- One of two upright sides of a small underwater vehicle. It ties the frame together, forms the feet and takes knocks.
- Datum: mid-length on the ground; y runs aft, z up.
- Deck edges, 12 mm thick, at z = 174: M5 screws at y = ±64, ±153, ±242. Bottom plates, the same thickness, at z = 21: M5 at y = ±176, ±240. Ballast hangs down to z = 3.
- Lamp holder: two M4 at y = -248, z = 200.75 and 215.25.
- Upright thruster against the inner face, up to z = 238 at its rim: two M3 at y = ±9.5, z = 220.
- Two thruster streams, 78 mm across at z = 118, cross the plate at 30° to its face, centred on y = ±101 at the inner face. They must pass freely.
- A glass-clear dome between the sides reaches y = -286 and must not touch a flat wall first.
- People lift the 20 kg vehicle by both sides, with wet hands.
- Fits a box 650 long and 350 high. 100 a year.

The plate lives in seawater, gets knocked and should not sink the vehicle. HDPE floats, does not corrode and needs no paint. At 100 a year it is routed from 12 mm sheet, with no tooling.

Each stream covers 78 / sin 30° = 156 mm along the plate, from y = 23 to 179. One large window, z = 53 to 164, therefore serves both streams on this side. The nose reaches y = -287.7, so a flat wall meets it 1.7 mm before the dome. Between the feet the lower edge rises to z = 17.

The hand slot is 146 x 38 mm at z = 264, above the thruster's rim, so fingers have room behind it. A strip 24 mm high remains over it. With 196 N on one side, twice its share, the strip sees 196 × 146 / 8 / (12 × 24² / 6) = 3 MPa, which HDPE carries easily. Both faces have 2 mm rounded edges for the hands. Two hooked eyes near the top and a slanted window at each end complete the outline.

CAD program (FreeCAD, mm):

```python
"""Side plate, drawn flat: x here is the brief's y, y is the brief's z, and z runs through the thickness."""

import math

import FreeCAD as App
import Part
from FreeCAD import Vector

PLATE = 12
EDGE_R = 2
DECK_Z = 174  # middle of the deck
FLOOR_Z = 21  # middle of the bottom plates
DECK_SCREWS_Y = (64, 153, 242)
FLOOR_SCREWS_Y = (176, 240)
CLEAR = {2: 2.4, 2.5: 2.9, 3: 3.4, 4: 4.5, 5: 5.5, 8: 9, 10: 10.2, 16: 16.5}  # clearance holes
SIDE_OUTLINE = [(-250, 0, 6), (-168, 0, 6), (-160, 17, 8), (160, 17, 8), (168, 0, 6), (250, 0, 6), (289, 163, 70), (252, 288, 18), (125, 307, 200), (-267, 307, 18), (-289, 163, 70)]
SIDE_WINDOW = [(-178, 53, 12), (178, 53, 12), (203, 164, 12), (-203, 164, 12)]
END_WINDOW = ((246, 146), (221, 48), 39)  # centres of its ends, width
HAND_SLOT = (146, 38, 264)  # length, width, height
BOW_EYE = [(-216, 295, 6.5), (-257, 295, 9), (-260, 269, 6.5), (-245, 269, 6.5), (-244, 281, 3.5), (-216, 281, 6.5)]
STERN_EYE = [(211, 282, 6.5), (210, 268, 6.5), (235, 264, 3.5), (238, 252, 6.5), (254, 252, 6.5), (246, 277, 9)]
PAD_PITCH = 19
LIFT_PAD_Z = 220
LAMP_Z = 208
LAMP_CLAMP_Y = -248
LAMP_SCREW_PITCH = 14.5


def rounded(corners):
    """A face through corners (u, v, radius)."""
    arcs = []
    for i, (u, v, radius) in enumerate(corners):
        corner = Vector(u, v, 0)
        back = (Vector(*corners[i - 1][:2], 0) - corner).normalize()
        ahead = (Vector(*corners[(i + 1) % len(corners)][:2], 0) - corner).normalize()
        inward = (back + ahead).normalize()
        half = back.getAngle(ahead) / 2
        trim = radius / math.tan(half)
        middle = corner + inward * (radius / math.sin(half) - radius)
        arcs.append((corner + back * trim, middle, corner + ahead * trim))
    edges = []
    for i, arc in enumerate(arcs):
        edges.append(Part.Arc(*arc).toShape())
        edges.append(Part.LineSegment(arc[2], arcs[(i + 1) % len(arcs)][0]).toShape())
    return Part.Face(Part.Wire(edges))


def slot(start, end, width):
    """A face of a slot between the centres of its ends."""
    a, b = Vector(*start, 0), Vector(*end, 0)
    along = (b - a).normalize() * (width / 2)
    across = Vector(-along.y, along.x, 0)
    return Part.Face(Part.Wire([
        Part.Arc(a + across, a - along, a - across).toShape(),
        Part.LineSegment(a - across, b - across).toShape(),
        Part.Arc(b - across, b + along, b + across).toShape(),
        Part.LineSegment(b + across, a + across).toShape(),
    ]))


SIDES = (-1, 1)  # toward bow and stern, or below and above


def side_plate_outline():
    top, foot, width = END_WINDOW
    openings = [rounded(window) for window in (SIDE_WINDOW, BOW_EYE, STERN_EYE)]
    for end in SIDES:
        openings.append(slot((end * top[0], top[1]), (end * foot[0], foot[1]), width))
    length, height, z = HAND_SLOT
    reach = (length - height) / 2
    openings.append(slot((-reach, z), (reach, z), height))
    return rounded(SIDE_OUTLINE).cut(openings).Faces[0]


FRAME_SCREWS = [(end * y, z) for ys, z in ((DECK_SCREWS_Y, DECK_Z), (FLOOR_SCREWS_Y, FLOOR_Z)) for y in ys for end in SIDES]
LAMP_SCREWS = [(LAMP_CLAMP_Y, LAMP_Z + s * LAMP_SCREW_PITCH / 2) for s in SIDES]
LIFT_SCREWS = [(s * PAD_PITCH / 2, LIFT_PAD_Z) for s in SIDES]

plate = side_plate_outline().extrude(Vector(0, 0, PLATE))
rims = [e for e in plate.Edges if abs(e.CenterOfMass.z - PLATE / 2) > PLATE / 4]
plate = plate.makeFillet(EDGE_R, rims)
holes = []
for m, places in ((5, FRAME_SCREWS), (4, LAMP_SCREWS), (3, LIFT_SCREWS)):
    for x, y in places:
        holes.append(Part.makeCylinder(CLEAR[m] / 2, PLATE, Vector(x, y, 0)))

result = plate.cut(holes)
Part.show(result)
```
